On a stepper motor's 8 mm shaft, this part keeps each ball bearing 4 mm from the end of the toothed iron rotor core beside it. The shaft measures between 8.002 and 8.025 mm here. The bearing's inner ring is 12.5 mm across, and only that ring may be touched, since its shield and outer ring stand still. The core carries flux from a strong magnet, which should not leak into the bearing. In service the part passes on a bearing preload of 19 N; during assembly it also takes the push of the bearing being pressed on. It turns at 1,000 rpm. Each motor has two, so 20,000 are needed a year.

A plain ring does this: 4 mm long, 8.1 mm bore, 11 mm outside.

The bore clears the largest shaft by 0.075 mm, so the ring slides on by hand. Only the bearing needs the press, but the ring takes the push once the bearing meets it. At 11 mm the outside stays 0.75 mm inside the edge of the inner ring, so it can't rub on the shield. With 0.3 mm chamfers on all edges, about 25 mm² of end face remains, and 19 N on that is under 1 MPa. The press loads it far more: the tightest bearing, 0.012 mm smaller than its seat, needs about 2.3 kN at a friction of 0.15. Set the press to stop at 3 kN; that is about 120 MPa on the ring, and soft 303 yields at 190 MPa or more. The chamfers also keep burrs from tilting the bearing.

Stainless 303 is non-magnetic, so the ring doesn't lead the core's flux into the bearing as mild steel would. A plastic ring could creep and let the bearing shift.

It is turned from tube, parted off and faced, because its length and square ends set the bearing's place.

CAD program (OpenSCAD, mm):

```openscad
// Rotor spacer.

$fn = 96;

spacer_d = 11;
spacer_bore = 8.1;
spacer_l = 4;
spacer_edge = 0.3;

// Half section of a ring, with the chamfers cut in.
module half_section(bore, outer, length, edge) {
    ri = bore / 2;
    ro = outer / 2;
    polygon([
        [ri, edge], [ri + edge, 0],
        [ro - edge, 0], [ro, edge],
        [ro, length - edge], [ro - edge, length],
        [ri + edge, length], [ri, length - edge]
    ]);
}

rotate_extrude()
    half_section(spacer_bore, spacer_d, spacer_l, spacer_edge);
```
